- The back of a sheet-steel control box is closed by a screwed plate on a foam gasket. The end walls already have lips for it; along the floor and the roof a seat is missing. This part forms one of those two edges.
- Datum: the box's middle. The box is 735 mm wide outside and 190 mm high inside. The lips are 24 mm wide and 2 mm thick.
- The foam is 16 mm wide and 4 mm thick, and must be squeezed to 2.8 mm all the way along.
- Screws: 4.8 mm tapping screws, driven from behind. The nearest ones in the lips are 351.5 mm to either side of the middle, and 70 mm above and below it.
- The opening must stay at least 150 mm high for the switchgear.
- IP54, in grinding dust. 60 a year.

The gasket needs one flat seat all round, so this strip must lie flush with the lips and be as wide as the foam.

It is cut by laser from 2 mm DC01, the thickness of the lips, and welded between them and along the floor or roof. Its length is 735 - 2 x 24 = 687 mm. At 16 mm wide it carries the full foam, and two strips leave an opening of 190 - 32 = 158 mm.

Foam pushes the back plate away between screws, so their spacing matters more than the strip's strength. Four 3.8 mm pilot holes at 80 and 240 mm either side of the middle give 160 mm between screws, and 113 mm to those in the lips.

A flat strip alone doesn't stop the back plate at 2.8 mm: a screw driven home would crush the foam beside it further. So the back's designer is asked for a steel sleeve round each screw of the back, 8 mm outside, 5 mm inside and 2.8 mm long, in an 8 mm hole in the foam. That leaves 4 mm of foam on either side. The sleeve stands on the strip round the 3.8 mm pilot hole, and the screw is tightened against it. The box isn't to be built without these sleeves.

The holes lie on the strip's middle line, and the screws cut their own thread. One part serves both edges.

CAD program (CadQuery, mm):

```python
"""Box strip. Joins the lips along floor and roof, so that the back's gasket has a seat all round.

Drawn flat on z = 0 about its own middle, which sits 87 mm above or below the box's middle; Y runs along the box's height.
"""

import cadquery as cq

BOX_W = 735
SHEET = 2
BOX_LIP = 24
BOX_STRIP = 16
STRIP_SCREWS = (-240, -80, 80, 240)  # round each, the 8 mm sleeve asked for with the back is to stand on the strip and set the foam's gap
TAPPING_PILOT = 3.8

STRIP_L = BOX_W - 2 * BOX_LIP

result = (
    cq.Workplane("XY")
    .box(STRIP_L, BOX_STRIP, SHEET, centered=(True, True, False))
    .pushPoints([(x, 0) for x in STRIP_SCREWS])
    .circle(TAPPING_PILOT / 2)
    .cutBlind(SHEET)
)
```
